The left track of our robot climbs over an idler held out in front of the front wheel. Design the arm that holds it and sets the belt's tension.

Datum: front axle's axis and the axle block's clamping face, y outward. The face is 55 mm across, with flats 41 mm apart fore and aft. A 28 mm nose stands out of it to y 14. Four M4 threads lie on a 23.5 mm radius, at 60, 120, 240 and 300 degrees from forward; tools reach them through 19 mm holes in the wheel, which starts at y 15.

The idler's fixed 8 mm shaft stands 95.5 mm forward and 65.5 mm up; the idler also starts at y 15. Stay inside the belt, which wraps a 43 mm radius at the wheel and 23 mm at the idler.

The idler must move 4 mm back and 6 mm forward. In a collision it takes 1,100 N rearward at y 36. Mud, rain; 100 a year.

A collision decides this piece. The 1,100 N act 31 mm outside the arm's middle, so 34 N m bend it sideways, and thickness matters most. I mill it from 15 mm 6061-T6 plate down to 10 mm, wide at the axle and tapering to an 8.5 mm radius at the shaft.

Six pockets, 3 mm deep, lighten the outer face between ribs of 2.5 to 3 mm; their floors are rounded by 1.5 mm against cracks. I estimate 180 MPa in the ribs, still to be tested.

A 15 mm boss adds 4 mm at the tip, which makes the shaft's seat 14 mm long and still leaves 1 mm to the idler.

The arm slides on the block's nose in a 28.3 mm wide slot, with four 4.3 mm slots for the clamp screws. All are 10 mm longer than they are wide. The root is 8 mm thick there.

An M5 thread runs from the foot's front edge to the nose. Its screw sets the tension and stops the arm from sliding back in a collision.

CAD program (build123d, mm):

```python
"""Left nose arm. The origin lies on the front axle's axis in the arm's outer face, 10 mm out from the clamping face.
Z points outward, X forward and 29.5 degrees up, along the arm, and Y downward."""

import functools
from math import asin, atan2, cos, degrees, hypot, radians, sin, tan
from build123d import *

EDGE = 0.4
BELT_T = 2.5
CLEAT_H = 3
PIP_H = 0.5
WHEEL_R, WHEELBASE, WHEEL_LIFT = 43, 311, 3  # it stands on its rollers, and the belt rises to both wheels
BELT_Z = PIP_H + CLEAT_H + BELT_T
AXLE_Z = BELT_Z + WHEEL_LIFT + WHEEL_R
IDLER_X = 406.5
IDLER_Z = 117.5
BLOCK_NOSE_D = 28
ARM_SCREW_R, ARM_SCREW_ANGLES, ARM_SLOT_W = 23.5, (60, 120, 240, 300), 4.3  # all four lie behind the front wheel's holes at once
ARM_T, ARM_ROOT, ARM_ROOT_R, ARM_TIP_R = 10, (-6, 8), 22, 8.5
ARM_CLAMP_T, ARM_CLAMP_R = 8, 31.5  # the wide root is thinner, under its clamp screws
ARM_TRAVEL, JACK_SCREW = (-4, 6), (5, 20)  # back and forward; each millimetre takes up 1.7 of belt
ARM_FOOT, ARM_FOOT_R = [(-24, -26), (20, -26), (28.5, -9)], 6
ARM_BOSS = (15, 4)  # lengthens the idler shaft's seat
ARM_TIP = (IDLER_X - WHEELBASE, IDLER_Z - AXLE_Z)
ARM_POCKETS, ARM_POCKET_DEPTH, ARM_RIB, ARM_POCKET_R, ARM_FLOOR_R = [(35, 48), (51, 77), (80, 100)], 3, 2.5, 3.2, 1.5
SHAFT_SEAT_D = 8
UP, DOWN = (Align.CENTER, Align.CENTER, Align.MIN), (Align.CENTER, Align.CENTER, Align.MAX)


def polar(r, angle, about=(0, 0)):
    return about[0] + r * cos(radians(angle)), about[1] + r * sin(radians(angle))


def drill(d, depth):
    """A flat-bottomed hole down from the current locations."""
    Cylinder(d / 2, depth, align=DOWN, mode=Mode.SUBTRACT)


def seat(d, depth, lead=EDGE):
    """A bore down from the current locations, with a lead-in."""
    drill(d, depth)
    Cone(d / 2, d / 2 + lead, lead, align=DOWN, mode=Mode.SUBTRACT)


ARM_SCREWS = [polar(ARM_SCREW_R, angle) for angle in ARM_SCREW_ANGLES]
ARM_L = hypot(ARM_TIP[0] - ARM_ROOT[0], ARM_TIP[1] - ARM_ROOT[1])
ARM_RISE = degrees(atan2(ARM_TIP[1] - ARM_ROOT[1], ARM_TIP[0] - ARM_ROOT[0]))
ARM_TAPER = degrees(asin((ARM_ROOT_R - ARM_TIP_R) / ARM_L))
ARM_LEVEL, ARM_EYE = Rot(0, 0, -ARM_RISE), polar(hypot(*ARM_TIP), degrees(atan2(*ARM_TIP[::-1])) - ARM_RISE)  # the piece lies along its X


def arm_outline():
    top, bottom = polar(ARM_TIP_R, ARM_RISE + 90 - ARM_TAPER, ARM_TIP), polar(ARM_TIP_R, ARM_RISE - 90 + ARM_TAPER, ARM_TIP)
    back, front = ARM_FOOT[0][0], ARM_FOOT[-1][0]
    heel = (back, top[1] - (top[0] - back) * tan(radians(ARM_RISE - ARM_TAPER)))
    throat = (front, bottom[1] - (bottom[0] - front) * tan(radians(ARM_RISE + ARM_TAPER)))
    with BuildSketch(ARM_LEVEL) as outline:
        with BuildLine():
            FilletPolyline(top, heel, *ARM_FOOT, throat, bottom, radius=ARM_FOOT_R)
            ThreePointArc(bottom, polar(ARM_TIP_R, ARM_RISE, ARM_TIP), top)
        make_face()
    return outline.sketch


def arm_pockets():
    edge = lambda s: (ARM_ROOT_R - ARM_RIB) / cos(radians(ARM_TAPER)) - s * tan(radians(ARM_TAPER))
    with BuildSketch(ARM_LEVEL * Location((*ARM_ROOT, 0), (0, 0, ARM_RISE))) as pockets:
        for a, b in ARM_POCKETS:
            Polygon((a, ARM_RIB / 2), (b, ARM_RIB / 2), (b, edge(b)), (a, edge(a)), align=None)
        mirror(about=Plane.XZ)
        fillet(pockets.vertices(), ARM_POCKET_R)
    return pockets.sketch


ARM_SLOTS_AT = ARM_LEVEL * Pos(-sum(ARM_TRAVEL) / 2, 0)


def arm_clamp_face():
    with BuildSketch(ARM_SLOTS_AT) as face:
        Circle(ARM_CLAMP_R)
    return face.sketch


def arm_slots():
    """The arm slides on the axle block's nose, and a jack screw that bears on the nose sets and keeps the belt's tension.
    The four clamp screws come out through the front wheel's holes; the arm then swings up and frees the belt"""
    travel = ARM_TRAVEL[1] - ARM_TRAVEL[0]
    with BuildSketch(ARM_SLOTS_AT) as slots:
        SlotCenterToCenter(travel, BLOCK_NOSE_D + 0.3)
        with Locations(ARM_SCREWS):
            SlotCenterToCenter(travel, ARM_SLOT_W)
    return slots.sketch


JACK_HOLE, JACK_THREAD = ARM_LEVEL * Location((ARM_FOOT[-1][0], 0, ARM_CLAMP_T / 2 - ARM_T), (0, 90, 0)), ARM_FOOT[-1][0] - BLOCK_NOSE_D / 2


@functools.cache
def make_right_nose_arm():
    with BuildPart() as arm:
        extrude(arm_outline(), ARM_T, dir=(0, 0, -1))
        chamfer(arm.edges().group_by(Axis.Z)[0] + arm.edges().group_by(Axis.Z)[-1], EDGE)
        extrude(arm_pockets(), ARM_POCKET_DEPTH, dir=(0, 0, -1), mode=Mode.SUBTRACT)
        fillet(arm.edges(Select.LAST).group_by(Axis.Z)[0], ARM_FLOOR_R)
        extrude(arm_clamp_face(), ARM_CLAMP_T - ARM_T, mode=Mode.SUBTRACT)
        extrude(arm_slots(), -ARM_T, mode=Mode.SUBTRACT)
        with Locations(ARM_EYE):
            Cylinder(ARM_BOSS[0] / 2, ARM_BOSS[1], align=UP)
        with Locations((*ARM_EYE, ARM_BOSS[1])):
            seat(SHAFT_SEAT_D, ARM_T + ARM_BOSS[1])
        with Locations(JACK_HOLE):
            drill(JACK_SCREW[0], JACK_THREAD)
    return arm.part


with BuildPart() as arm:
    add(mirror(make_right_nose_arm(), Plane.XZ, mode=Mode.PRIVATE))

result = arm.part
```
